- Function: join 32 cell wires inside a solar panel to one terminal behind its rear glass, at 13.5 A.
- Datum: axis of a 12 mm hole in the rear glass; z = 0 on the cells' mid-plane, positive to the rear.
- Wires: 16 from each side, between x = 6.7 and 177.3 mm, on a face at z = -0.07. They end 0.2 mm from the centre line.
- Cells: edges at y = ±6 mm, at other voltages.
- Laminate: the encapsulant ends at z = 0.52.
- Terminal: top at z = 7.35, with a solder tab from x = 3.5 to 11 mm, 7 mm wide. It arrives after lamination, lowered over the ribbon's end.
- A second conductor, up to 15 V different, uses the hole's other half, x < 0.
- Sealed in, -40 to +85 °C.
- 400,000 a year.

One strip can collect, rise through the glass and land on the terminal, so there is no joint inside the hole. It is solder-coated copper, 6 x 0.4 mm.

The 6 mm width leaves 3 mm to the cells on each side. At 0.4 mm thick its rear lies at z = 0.34, buried in the encapsulant. Current falls along the run, so the loss is 13.5² × 0.0175 × 177.5/2.4/1000/3 = 0.08 W.

The run ends at x = 180, just past the last wire. The tail rises at x = 2.5, inside its own half of the hole. It stays upright while the terminal is lowered past it, then folds outward to x = 8 and laps the tab by 4.5 mm. Both bends have a 0.6 mm inside radius, which soft copper takes without cracking.

CAD program (CadQuery, mm):

```python
"""Outer ribbon."""

import cadquery as cq

CELL_W = 182
CELL_T = 0.13
COLUMN_GAP = 2
COLUMN_PITCH = CELL_W + COLUMN_GAP
GLASS_T = 2
FILM_STOCK = 0.45  # as cut from the roll
FILM_T = FILM_STOCK + (CELL_T + 0.015) / 2  # with its half of the cells and of the copper's mean thickness
PRINT_T = 0.03  # the white grid inside the rear glass
REAR_Z = FILM_T + PRINT_T + GLASS_T
RIBBON_W = 6
RIBBON_T, RIBBON_R = 0.4, 0.8
RIBBON_REACH = COLUMN_PITCH - 4  # from the hole's axis
RIBBON_Z = (RIBBON_T - CELL_T) / 2
TAIL_X, TAIL_TIP_X = 2.5, 8
BED_T = 1
BOX_Z = REAR_Z + BED_T
SEAT_Z = 3
TERMINAL_T = 0.8
TERMINAL_TOP = SEAT_Z + TERMINAL_T


def ribbon_path(top):
    """A tail rises through the rear glass and is then folded onto its terminal."""
    return (
        cq.Workplane("XZ")
        .moveTo(TAIL_TIP_X, top)
        .lineTo(TAIL_X + RIBBON_R, top)
        .tangentArcPoint((TAIL_X, top - RIBBON_R), relative=False)
        .lineTo(TAIL_X, RIBBON_Z + RIBBON_R)
        .tangentArcPoint((TAIL_X + RIBBON_R, RIBBON_Z), relative=False)
        .lineTo(RIBBON_REACH, RIBBON_Z)
    )


top = BOX_Z + TERMINAL_TOP + RIBBON_T / 2
path = ribbon_path(top)

ribbon = (
    cq.Workplane(cq.Plane(origin=(TAIL_TIP_X, 0, top), xDir=(0, 1, 0), normal=(-1, 0, 0)))
    .rect(RIBBON_W, RIBBON_T)
    .sweep(path)
)

result = ribbon
```
